We need the small gear on the motor shaft of a hobby servo, 200,000 a year. It is pressed on a 1.5 mm steel shaft with a light knurl 1.56 mm across, and must pass 5.8 mN m at stall and run at up to 18,500 rpm. It drives a plastic wheel of 46 teeth, module 0.3, 20 degrees, profile shift -0.4, at 8.25 mm centres. Measured from the motor's boss, the wheel's face lies from 1.0 to 1.9 mm and can float up by 0.3. The wheel is lowered over the pinion after the motor is in place. The pocket round the pinion is about 4.2 mm wide and closes 3.0 mm above the boss.

The centre distance fixes nine teeth: 2 x 8.25 / 0.3 - 46 = 9. A profile shift of +0.4 matches the wheel and thickens the roots of so small a gear. The tips are then 3.54 mm across, which clears the pocket.

The roots are 2.19 mm across, so only 0.35 mm of metal surrounds the 1.5 mm bore. That ring must hold a press fit on the knurl, which a plastic pinion this thin would not keep. Brass C360 does, and it cuts cleanly: the blank is turned and drilled from bar, then hobbed on its bore.

It is 2.5 mm long and starts 0.2 mm above the boss. That covers the wheel's 0.9 mm face through all of its float. A 0.25 mm chamfer on the upper tooth ends helps the wheel slide into mesh.

The model, in build123d:

```python
"""Pinion. Its lower end lies on z = 0, which is 0.2 above the motor's boss."""

import math
from collections import namedtuple
from build123d import *

Teeth = namedtuple("Teeth", "count module pressure_angle shift addendum dedendum backlash")
ROOT_CLEARANCE = 0.25  # in modules, like shift, addendum and dedendum
FLANK_ARCS = ((0, 0.04, 0.12), (0.12, 0.26, 0.45), (0.45, 0.7, 1))  # three arcs follow each involute, through these shares of its height


def stage(pinion, wheel, module, pressure_angle, shift, backlash, stub=0.9, wheel_addendum=1):
    """The pinion is shifted out and the wheel in by the same amount; a stub pinion keeps its tip lands; the backlash comes off the wheel."""
    return (Teeth(pinion, module, pressure_angle, shift, stub, wheel_addendum + ROOT_CLEARANCE, 0),
            Teeth(wheel, module, pressure_angle, -shift, wheel_addendum, stub + ROOT_CLEARANCE, backlash))


MOTOR_PINION, FIRST_WHEEL = stage(9, 46, 0.3, 20, 0.4, 0.06, stub=1)


def tip_radius(teeth):
    return teeth.module * (teeth.count / 2 + teeth.addendum + teeth.shift)


PINION_L = 2.5
PINION_BORE = 1.5
PINION_CHAMFER = 0.25


def level(z, down=False):
    """The sketch plane at height z; down turns it over, for features that taper downward."""
    return Plane((0, 0, z), x_dir=(1, 0, 0), z_dir=(0, 0, -1 if down else 1))


def turn(profile, x=0.0, y=0.0, mode=Mode.ADD):
    """Revolves a profile of (diameter, z) about the upright through x, y; it is closed along the axis."""
    with BuildSketch(Plane((x, y, 0), x_dir=(1, 0, 0), z_dir=(0, -1, 0))) as sketch:
        with BuildLine():
            ends = [(0, z) for d, z in (profile[-1], profile[0]) if d]
            Polyline(*[(d / 2, z) for d, z in profile], *ends, close=True)
        make_face()
    revolve(sketch.sketch, Axis((x, y, 0), (0, 0, 1)), mode=mode)


def polar(r, angle):
    return r * math.cos(angle), r * math.sin(angle)


def toothed(teeth, z):
    """Involute teeth with round roots, one tooth on +x."""
    count, module, pressure_angle, shift, addendum, dedendum, backlash = teeth
    alpha, pitch = math.radians(pressure_angle), 2 * math.pi / count
    base, tip = module * count / 2 * math.cos(alpha), tip_radius(teeth)
    root = tip - (addendum + dedendum) * module
    foot = root + ROOT_CLEARANCE * module
    start = max(base, foot)

    def half_tooth(r):
        roll = math.acos(min(base / r, 1))
        return (math.pi / 2 + 2 * shift * math.tan(alpha) - backlash / module) / count + math.tan(alpha) - alpha - math.tan(roll) + roll

    with BuildLine(mode=Mode.PRIVATE) as tooth:
        for side in (-1, 1):
            for shares in FLANK_ARCS:
                ThreePointArc(*[polar(r, side * half_tooth(r)) for r in (start + share * (tip - start) for share in shares)])
            if foot < base:
                Line(*[polar(r, side * half_tooth(r)) for r in (foot, base)])
        ThreePointArc(*[polar(tip, side * half_tooth(tip)) for side in (-1, 0, 1)])
        ThreePointArc(polar(foot, half_tooth(foot)), polar(root, pitch / 2), polar(foot, pitch - half_tooth(foot)))
    with BuildSketch(level(z)) as sketch:
        make_face([edge.rotate(Axis.Z, k * 360 / count) for k in range(count) for edge in tooth.edges()])
    return sketch.sketch


def break_teeth(tip, z, way, size):
    """Chamfers the tooth ends at height z, which look along way, so that they slide into mesh."""
    with BuildSketch(Plane.XZ) as sketch:
        with BuildLine():
            Polyline((tip - 2 * size, z + way * size), (tip + size, z + way * size), (tip + size, z - 2 * way * size), close=True)
        make_face()
    revolve(sketch.sketch, Axis.Z, mode=Mode.SUBTRACT)


with BuildPart() as part:
    extrude(toothed(MOTOR_PINION, 0), amount=PINION_L)
    break_teeth(tip_radius(MOTOR_PINION), PINION_L, 1, PINION_CHAMFER)
    turn([(PINION_BORE, 0), (PINION_BORE, PINION_L)], mode=Mode.SUBTRACT)

result = part.part
```
